A hand screw moves a vacuum valve's linkage 25.7 mm through this rod, whose front end works dry at 1e-8 mbar while the rest slides in room air inside a bellows. From the axis of the 4.97 mm link pin, which grips 12.6 mm between head and clip, come a link 6 mm thick with a 5 mm end radius, a 3 mm bellows disc with a 10 mm bore and its front at 10 mm, a 10 mm guide bore 26.8 mm long that begins at 14.3 mm open and 40 mm shut, and the screw's hub, with a 10 mm bore whose floor is at 75.5 mm and a hardened 4 mm cross pin at 72 mm, square to the link pin. A fixed anchor passes 9.5 mm from the rod's axis; a hard twist at the shut stop pushes with 3.8 kN and, as the link slants, 370 N sideways, bakes reach 150 °C, and we need 400 a year.

Shut, the link pin hangs 40 mm ahead of the guide, and the side force bends the rod there. With a 9.96 mm shank that is 370 × 40 / (π × 9.96³ / 32) = 153 MPa, plus 3,800 / 77.9 = 49 MPa of thrust. I turn it from aged 17-4PH, which carries this with a wide margin and gives the bush a hard surface.

The front is a 16 mm head, 1.5 mm clear of the anchor. Its 6.4 mm slot gives the link 0.2 mm each side and runs 6.5 mm behind the pin, past the link's 5 mm end. Flats 12.4 mm apart leave two 3 mm prongs inside the pin's grip. The head's back face locates the bellows disc.

The rear end stops 0.5 mm short of the hub's floor, so the cross pin alone carries the thrust, at 3,800 / (4 × 9.96) = 95 MPa on its hole. Only 1 mm of metal lies behind that hole, but the hard push bears on the other side.

The model, in OpenSCAD:

```openscad
// Stem.

$fn = 96;

SEAT_PROUD = 0.5;
EDGE = 0.5;
CASE_T = 38;
WALL = 3;
INNER_T = CASE_T - 2 * WALL;
END_X = -39.5;
STEM_Z = 26.5;
HUB_BORE_H = 8;
CROSS_PIN_HOLE = 3.98;
CROSS_PIN_AT = 4.5;
CROSS_PIN_X = 240;
STEM_D = 10;
RUN_FIT = 0.04;
FORK_D = 16;
FORK_BACK = 10;
PIN_HOLE = 5;
THIN = 3;
THICK = 6;
SIDE_PLAY = 0.2;
EYE_R = 5.5;
FORK_GAP = THICK + 2 * SIDE_PLAY;
FORK_W = FORK_GAP + 2 * THIN;
UPPER_L = 72;
DRIVE_ARM = 33;
LOWER_L = 45;
STEM_LINK_L = 40;
OVER_CENTRE = 3;
ANCHOR_Z = 41.5;
GATE_T = 4.4;
GATE_X = 72;
LIFT = 2.2;
LUG_H = 5;
TOGGLE_L = 10.5;
FRONT_L = 24.5;
PUSH_X = 16;
WHEEL_D = 31.4;

function leg(long, side) = sqrt(long * long - side * side);

function polar(start, length, angle) = start + length * [cos(angle), sin(angle)];

function heading(start, end) = atan2(end[1] - start[1], end[0] - start[0]);

AXLE_Y = (INNER_T - WHEEL_D) / 2;
GATE_Y = -INNER_T / 2 + SEAT_PROUD + LIFT;
PIVOT_Y = GATE_Y + GATE_T + LUG_H;
RISE = AXLE_Y - PIVOT_Y;
REAR_X = GATE_X + leg(TOGGLE_L, RISE);
REAR_SHUT_X = END_X + WHEEL_D / 2 + leg(FRONT_L, RISE + LIFT) + leg(TOGGLE_L, RISE + LIFT);
LOCKED_L = norm(polar([UPPER_L, 0], LOWER_L, OVER_CENTRE));
ANCHOR = [REAR_SHUT_X + PUSH_X + leg(LOCKED_L, ANCHOR_Z), ANCHOR_Z];

// The stem pin's x, for a place of the carriage.
function linkage(rear_x, side) =
    let (
        push = [rear_x + PUSH_X, 0],
        span = norm(ANCHOR - push),
        angle = heading(ANCHOR, push)
            + side * acos((UPPER_L * UPPER_L + span * span - LOWER_L * LOWER_L) / (2 * UPPER_L * span)),
        pin = polar(ANCHOR, DRIVE_ARM, angle)
    )
    pin[0] + leg(STEM_LINK_L, STEM_Z - pin[1]);

STEM_X = linkage(REAR_X, 1);
HUB_X = CROSS_PIN_X - CROSS_PIN_AT;
STEM_L = HUB_X + HUB_BORE_H - EDGE - STEM_X;

// A hole right through, along y or turned from it about z.
module cross_hole(d, z = 0, turn = 0) {
    translate([0, 0, z])
        rotate([90, 0, turn])
            cylinder(d = d, h = 2 * FORK_D, center = true);
}

// The fork's round and the shaft, with its end chamfered.
module blank() {
    r = (STEM_D - RUN_FIT) / 2;
    rotate_extrude()
        polygon([
            [0, -EYE_R],
            [FORK_D / 2, -EYE_R],
            [FORK_D / 2, FORK_BACK],
            [r, FORK_BACK],
            [r, STEM_L - EDGE],
            [r - EDGE, STEM_L],
            [0, STEM_L]
        ]);
}

difference() {
    blank();
    // slot and flats of the fork
    for (i = [-1:1])
        translate([-FORK_D, i * (FORK_W + FORK_GAP) / 2 - FORK_GAP / 2, EYE_R + 1 - FORK_D])
            cube([2 * FORK_D, FORK_GAP, FORK_D]);
    cross_hole(PIN_HOLE);
    cross_hole(CROSS_PIN_HOLE, z = CROSS_PIN_X - STEM_X, turn = 90);
}
```
